- Middle cover of an indoor three-pole breaker, 660 V, 250 A. Keeps fingers out (IP20) and arc gas off the mechanism. 6,000 a year.
- Datum, mm: x from centre, y back from the face, z above the case's foot.
- Base: 225 wide, seam y67; M5 inserts at (x±41, z102.5), (x±37.5, z290); tongues 2x5 at x±37.5 above z238, spigots Ø10.5, 5 high, round the upper inserts.
- Lower cover ends at z95. Hood starts at z301, overlaps to z285, y2; its bosses (x±37.5, 22 wide) reach z291.5, y12; tongues 9x3.5.
- Handle: pivot y52, z184; shutter radius 59, 40 wide; grip 27.4 wide, level when OFF, swings 32° up, 3° down.
- Shafts in slots open to the seam, x±48.5: Ø19 (y90, z162), Ø10 (y92, z122).
- Poles x0, ±75: 8 mm arms cross z246; chutes start at y51, z250; line bars y116.
- Rating plate 62x30 at z118, its four 2.2 mm tapping screws at x±27, z106.5 and z129.5; Ø3.6 leads cross x57, z95.

This cover closes round moving parts, yet must lift straight off. Every feature is therefore drawn front to back, and the mould needs no slides. I use compression-moulded BMC, a glass-filled thermoset, because it does not melt under an arc as a thermoplastic would.

A barrier under the arc chambers reaches to 0.5 mm in front of the line bars. Its slots are 11.5 mm wide at their open end, which leaves 1.75 mm on each side of an 8 mm arm. Each slot is 53.5 mm long, to let the arm swing, and the arm fills only about 16 mm of that. Some 37 mm therefore always stays open, and the barrier does not keep all the arc gas off the mechanism, as the brief asks. Each arm must therefore be given a shield of vulcanised fibre, which travels with it under the barrier and covers the rest of the slot. The mechanism has to make room for these shields, and a short-circuit test must show that they keep the gas out. Until then, after a short circuit, the mechanism must be checked for soot before the breaker is used again. Tongues close the shafts' open slots and stop 0.3 mm short of the shafts. A rib 0.2 mm in front of the chutes keeps them in place.

The shutter's arc stands 7 mm in front of the face, so a frame raised by 10 mm surrounds it. The window is 32 mm wide and hides 4 mm of shutter on each side.

The notch for the leads, 10 x 5 mm, is open at the seam, so the cover comes off without disconnecting them. Ribs and grooves on the face fade out at mid height.

CAD program (build123d, mm):

```python
"""Main cover."""

from math import cos, radians, tan
from build123d import *
from build123d.topology import topo_explore_connected_faces

HALF = 112.5
HEIGHT = 375
SEAM = 67
PITCH = 75
POLES = (-PITCH, 0, PITCH)
SIDES = (-1, 1)
DRAFT = 0.6  # on moulded walls that name no other; the shallow ribs, grooves and rating recess on the face have none
SHUT_OFF = 3  # the draft of openings in which the mould's halves shut on each other
CORNER = 2  # radius of the case's inside corners
SIDE_WALL = 6
END_WALL = 10
THIN_WALL = 4
PLAY = 0.2
LOWER_SEAM, HOOD_SEAM, SEAM_GAP = 95, 301, 0.2
BASE_INSIDE = 104.5
PARTITION, PARTITION_ROOT = PITCH / 2, 6.4  # walls between the poles
ARC_PARTITION, ARC_PILLAR = 8.4, 16.6  # the covers' walls and screw pillars between the arc chambers
LAP, LAP_T, SPIGOT_D, HOOD_LAP, LAP_PLAY = 5, 2, 10.5, (9, 3.5), 0.3  # tongues that lap the seams between the arc chambers
BAY_X = 48.5
BAY_Z = (102, 230)
SET_BACK = 2.5  # of the end bands and of the floors between the ribs
RIB_PITCH, RIB, RIB_FADE = 21.5, 4.5, (188, 198)
BEZEL_HALF, BEZEL_Z, BEZEL_FRONT, BEZEL_WALL = 37, (150, 238), -10, 3.5
WINDOW_HALF, WINDOW_Z = 16, (162.5, 226.5)
BAND_Z = (285, 348)
HOOD_NOTCH = (20.5, 25)
HOOD_RECESS, HOOD_BOSS_END = (15.5, 27), 12
HOOD_ROOM = 0.5  # under the hood's band and bosses, so that it seats on the base alone
COVER_SCREWS = [(s * x, z) for x, z in ((41, 102.5), (PARTITION, 290)) for s in SIDES]
HOOD_SCREWS = [(s * PARTITION, 308) for s in SIDES]
COVER_SEAT = 27
SCREW_NOTCH = 13
SCREW_ROOM = 8
M5_CLEAR = 5.5
PILLAR_D = 13
RATING_PLATE = (62, 30)
RATING_Z = 118
RATING_FLOOR = 1.5
RATING_SCREWS = [(s * 27, t * 11.5) for s in SIDES for t in SIDES]
PILOT = {2.2: 1.9, 2.9: 2.5}  # mouths of the cored holes for thread-forming screws
BAR_Y = 116
DECK_Z = (50, 238)
BARRIER_Z, ARM_SLOT, ARM_SLOT_END = (243.5, 248.5), 11.5, 62
CHUTE_HALF = 25.3
CHUTE_WALL = 2.5
CHUTE_Y = (51, 124)
PLATE_TABS = (262, 282)
TAB_OUT = 0.7
PIVOT_Y, PIVOT_Z = 52, 184
CROSSBAR = (-22, -38)
CROSSBAR_D = 19
TRIP_BAR = (-62, -40)
TRIP_BAR_D = 10
SHUTTER_R = 57
SHUTTER_T = 2
SHUTTER_HALF = 20
LEAD_WAY = (10, 5)  # width and depth of the leads' notch in the covers' end walls


def both_sides(half):
    """A whole outline from its right half."""
    return [*half, *[(-c[0], *c[1:]) for c in reversed(half)]]


def rect(x0, x1, y0, y1, r=0):
    return [(x0, y0, r), (x1, y0, r), (x1, y1, r), (x0, y1, r)]


def centred(x, y, w, h, r=0):
    return rect(x - w / 2, x + w / 2, y - h / 2, y + h / 2, r)


TAB_END = CHUTE_HALF + CHUTE_WALL + TAB_OUT
BRACKET_X = (51.3, 104)
BRACKET_ARM = 11.5
LEAD_X = BRACKET_X[0] + BRACKET_ARM / 2
CUT = Mode.SUBTRACT
UP = (Align.CENTER, Align.CENTER, Align.MIN)


def profile(corners, plane=Plane.XY):
    """A face from corners (x, y) or (x, y, radius), whose normal is the plane's."""
    with BuildSketch() as sketch:
        with BuildLine():
            FilletPolyline([c[:2] for c in corners], radius=[(*c, 0)[2] for c in corners], close=True)
        make_face()
    face = sketch.face()
    return plane.location * (face if face.normal_at().Z > 0 else -face)


def arched(x, y, w, h):
    """An upright slot whose ends are shallow arches."""
    r, slope = 0.8 * w, radians(30)
    apex = h / 2 + r * (1 / cos(slope) - 1)
    end = [(w / 2, apex - w / 2 * tan(slope), 1.5), (0, apex, r), (-w / 2, apex - w / 2 * tan(slope), 1.5)]
    return [(x + s * u, y + s * v, radius) for s in SIDES for u, v, radius in end]


def drafted(corners, y0, y1, draft=DRAFT):
    """An outline in (x, z) at y0, drawn to y1 and narrowing by its draft."""
    plane = Plane.XZ.offset(-y0)
    solid = Solid.extrude(profile(corners, plane), (0, y1 - y0, 0))
    walls = solid.faces().filter_by(Axis.Y, reverse=True)
    return solid.draft(walls, plane, draft if y1 < y0 else -draft) if draft else solid


def prism(corners, y0, y1, mode=Mode.ADD, draft=DRAFT):
    add(drafted(corners, y0, y1, draft), mode=mode)


def posts(places, d, y0, y1, mode=Mode.ADD, draft=DRAFT):
    """Round bosses or cored holes at (x, z), d across at y0 and narrowing to y1."""
    with Locations(*[Location((x, y0, z), (90 if y1 < y0 else -90, 0, 0)) for x, z, *_ in places]):
        h = abs(y1 - y0)
        return Cone(d / 2, d / 2 - h * tan(radians(draft)), h, align=UP, mode=mode) if draft else Cylinder(d / 2, h, align=UP, mode=mode)


def inside_corner(edge):
    normals = [Face(face).normal_at(edge @ 0.5) for face in topo_explore_connected_faces(edge)]
    return normals[0].get_angle(normals[-1]) > 10 and edge.is_interior


def round_inside(edges, radius=CORNER):
    fillet([edge for edge in edges if inside_corner(edge)], radius)


def partitions(y0, y1):
    """The two walls between the poles with their steps round the mechanism; in the cover they begin beside it."""
    t = PARTITION_ROOT / 2
    step = lambda k: [(BAY_X + k * t, BAY_Z[1] + k * t), (PARTITION + k * t, BAY_Z[1] + k * t)]
    if y0 > SEAM:
        edge = lambda k: [(PARTITION + k * t, END_WALL / 2), (PARTITION + k * t, BAY_Z[0] - k * t), (BAY_X + k * t, BAY_Z[0] - k * t), *step(k), (PARTITION + k * t, HEIGHT - END_WALL / 2)]
    else:
        edge = lambda k: [(BAY_X + k * t, LOWER_SEAM + 2), *step(k), (PARTITION + k * t, HOOD_SEAM - 3)]
    for s in SIDES:
        prism([(s * x, z) for x, z in edge(1) + edge(-1)[::-1]], y0, y1)


def depth(point):
    """(y, z) of a point of the mechanism."""
    return PIVOT_Y - point[1], PIVOT_Z + point[0]


ARC_SCREWS = COVER_SCREWS[2:] + HOOD_SCREWS
SHAFTS = ((CROSSBAR, CROSSBAR_D), (TRIP_BAR, TRIP_BAR_D))


def seam_ribs(play):
    return [drafted(rect(s * PARTITION - LAP_T / 2 - play, s * PARTITION + LAP_T / 2 + play, DECK_Z[1] - play, HEIGHT - HOOD_NOTCH[1] - 2 + play), SEAM, SEAM - LAP - play, SHUT_OFF) for s in SIDES]


def seam_tongues(play=0, mode=Mode.ADD):
    """They stand on the base between the arc chambers and round the screws there; with play, their grooves in the covers."""
    add(seam_ribs(play), mode=mode)
    posts(ARC_SCREWS, SPIGOT_D + 2 * play, SEAM, SEAM - LAP - play, mode)


def hood_tongue(x, play=0):
    """It laps the hood into the end of the main cover."""
    return rect(x - HOOD_LAP[0] / 2 - play, x + HOOD_LAP[0] / 2 + play, HOOD_SEAM - HOOD_LAP[1] - play, HOOD_SEAM + 2)


COVER_Z = (LOWER_SEAM + SEAM_GAP / 2, HOOD_SEAM - SEAM_GAP / 2)
COVER_INSIDE, COLLAR_END, LATCH_WALL = 6, 14, 2.8
BEZEL_INSIDE = both_sides([(BEZEL_HALF - BEZEL_WALL, BEZEL_Z[0] + BEZEL_WALL), (BEZEL_HALF - BEZEL_WALL, 217), (27, BEZEL_Z[1] - BEZEL_WALL)])  # clear of the partitions' roots


def shutter_room(mode=Mode.ADD):
    """What the shutter sweeps through, with its play."""
    half = [(SHUTTER_HALF + 1, SHUTTER_R + SHUTTER_T + 0.6), (SHUTTER_HALF + 3, 0)]
    return revolve(profile(both_sides(half), Plane(origin=(0, PIVOT_Y, PIVOT_Z))), Axis((0, PIVOT_Y, PIVOT_Z), (1, 0, 0)), mode=mode)


def chute_way(x):
    """The chute's way out through the end of the main cover"""
    return drafted(centred(x, HOOD_SEAM, 2 * TAB_END + 2, 16), SEAM, CHUTE_Y[0] - PLAY, SHUT_OFF)


def lead_way():
    """The trip lead's notch, open to the seam, so that either cover lifts off it"""
    root, top = LEAD_WAY[0] / 2, LEAD_WAY[0] / 2 - LEAD_WAY[1] * tan(radians(SHUT_OFF))
    section = profile(both_sides([(root, SEAM), (top, SEAM - LEAD_WAY[1], CORNER)]), Plane(origin=(LEAD_X, 0, LOWER_SEAM)))
    return extrude(section, 2 * THIN_WALL, both=True, mode=Mode.PRIVATE)


ribs = [(k + 0.5) * RIB_PITCH for k in range(-5, 5)]
with BuildPart() as cover:
    prism(rect(-HALF, HALF, *COVER_Z), SEAM, 0)
    slope = [(0, RIB_FADE[1]), (SET_BACK, BAND_Z[0]), (SET_BACK, HOOD_SEAM), (-1, HOOD_SEAM), (-1, RIB_FADE[1])]
    extrude(profile(slope, Plane.YZ), HALF, both=True, mode=CUT)
    for x in ribs:  # narrow ribs above, narrow grooves below; both fade out at mid height
        prism(rect(x - RIB / 2, x + RIB / 2, RIB_FADE[1] - 2, BAND_Z[0] - 0.3), SET_BACK, 0, draft=0)
        if abs(x) > BEZEL_HALF:
            extrude(profile([(0, RIB_FADE[0]), (SET_BACK, LOWER_SEAM), (0, LOWER_SEAM)], Plane.YZ.offset(x)), RIB / 2, both=True, mode=CUT)
    prism(rect(-RATING_PLATE[0] / 2 - 1.5, RATING_PLATE[0] / 2 + 1.5, LOWER_SEAM, BEZEL_Z[0] + 1), 0, RATING_FLOOR, CUT, 0)
    prism(rect(-BEZEL_HALF, BEZEL_HALF, *BEZEL_Z, 1), SET_BACK, BEZEL_FRONT, draft=1)
    outside = cover.edges()
    prism(rect(SIDE_WALL - HALF, HALF - SIDE_WALL, COVER_Z[0] + THIN_WALL, COVER_Z[1] - THIN_WALL), SEAM, COVER_INSIDE, CUT)
    prism(rect(-PARTITION, PARTITION, COVER_Z[0] + LATCH_WALL, BAY_Z[0]), SEAM, COVER_INSIDE, CUT)  # room for the latch
    prism(BEZEL_INSIDE, COVER_INSIDE, BEZEL_FRONT + BEZEL_WALL, CUT)
    prism(rect(-WINDOW_HALF - THIN_WALL, WINDOW_HALF + THIN_WALL, WINDOW_Z[0] - BEZEL_WALL, WINDOW_Z[1] + BEZEL_WALL), BEZEL_FRONT + BEZEL_WALL, COLLAR_END)  # collar that follows the shutter
    partitions(COVER_INSIDE, SEAM)
    for s in SIDES:
        prism(rect(s * PARTITION - ARC_PARTITION / 2, s * PARTITION + ARC_PARTITION / 2, BAY_Z[1] - PARTITION_ROOT / 2, COVER_Z[1] - 2), COVER_INSIDE, SEAM)
    prism(rect(2 - HALF, HALF - 2, *BARRIER_Z), COVER_INSIDE, SEAM)  # a barrier between the arc chambers and the mechanism, open at the arms' slots
    prism(centred(0, PLATE_TABS[0], 2 * HALF - 4, THIN_WALL), COVER_INSIDE, CHUTE_Y[0] - PLAY)  # a rib that holds the chutes down
    for x, z in COVER_SCREWS:
        way = 1 if z < PIVOT_Z else -1
        end = COVER_Z[z > PIVOT_Z]
        prism(rect(x - SCREW_NOTCH / 2 - THIN_WALL, x + SCREW_NOTCH / 2 + THIN_WALL, end + 2 * way, z + way * (SCREW_ROOM + 3.5)), COVER_INSIDE, COVER_SEAT + THIN_WALL)
        half = PILLAR_D / 2 if way > 0 else ARC_PILLAR / 2
        prism(rect(x - half, x + half, end + 2 * way, z + way * half), COVER_INSIDE, SEAM)
        if way < 0:
            prism(centred(x, z + 2, 30, 14), COVER_INSIDE, HOOD_BOSS_END + THIN_WALL)
    round_inside(cover.edges() - outside)
    shutter_room(CUT)
    prism(rect(-WINDOW_HALF, WINDOW_HALF, *WINDOW_Z), BEZEL_FRONT, COLLAR_END, CUT)
    for point, d in SHAFTS:  # tongues that shut the open bearings
        y, z = depth(point)
        for s in SIDES:
            prism(centred(s * BAY_X, z, 4.6, d), SEAM, y - d / 2 - 0.3)
    inner, outer = PARTITION - PARTITION_ROOT / 2, PARTITION + PARTITION_ROOT / 2
    for x, span in zip(POLES, ((0.5 - BASE_INSIDE, -outer), (-inner, inner), (outer, BASE_INSIDE - 0.5))):
        prism(rect(*span, BARRIER_Z[0] + 0.8, BARRIER_Z[1] - 0.8), SEAM, BAR_Y - 0.5)
        prism(centred(x, BARRIER_Z[0], ARM_SLOT, 12), BAR_Y, ARM_SLOT_END, CUT)
        add(chute_way(x), mode=CUT)
    for x, z in COVER_SCREWS:
        if z < PIVOT_Z:
            prism(arched(x, COVER_Z[0], SCREW_NOTCH, 2 * (z - COVER_Z[0] + SCREW_ROOM)), 0, COVER_SEAT, CUT)
        else:  # room for the hood's screw bosses
            prism(centred(x, COVER_Z[1], HOOD_RECESS[0] + 7.5, 21), SET_BACK, HOOD_BOSS_END + HOOD_ROOM, CUT)
            posts([(x, z)], 11, SET_BACK, COVER_SEAT, CUT)
            prism(hood_tongue(x, LAP_PLAY), HOOD_BOSS_END, SEAM, CUT)
    seam_tongues(LAP_PLAY, CUT)
    add(lead_way(), mode=CUT)
    posts(COVER_SCREWS, M5_CLEAR + 0.9, SEAM, COVER_SEAT, CUT)
    plate_screws = [(x, RATING_Z + z) for x, z in RATING_SCREWS]
    posts(plate_screws, 6, COVER_INSIDE, COVER_INSIDE + 3.5)
    posts(plate_screws, PILOT[2.2], RATING_FLOOR, COVER_INSIDE + 2, CUT)

result = cover.part
```
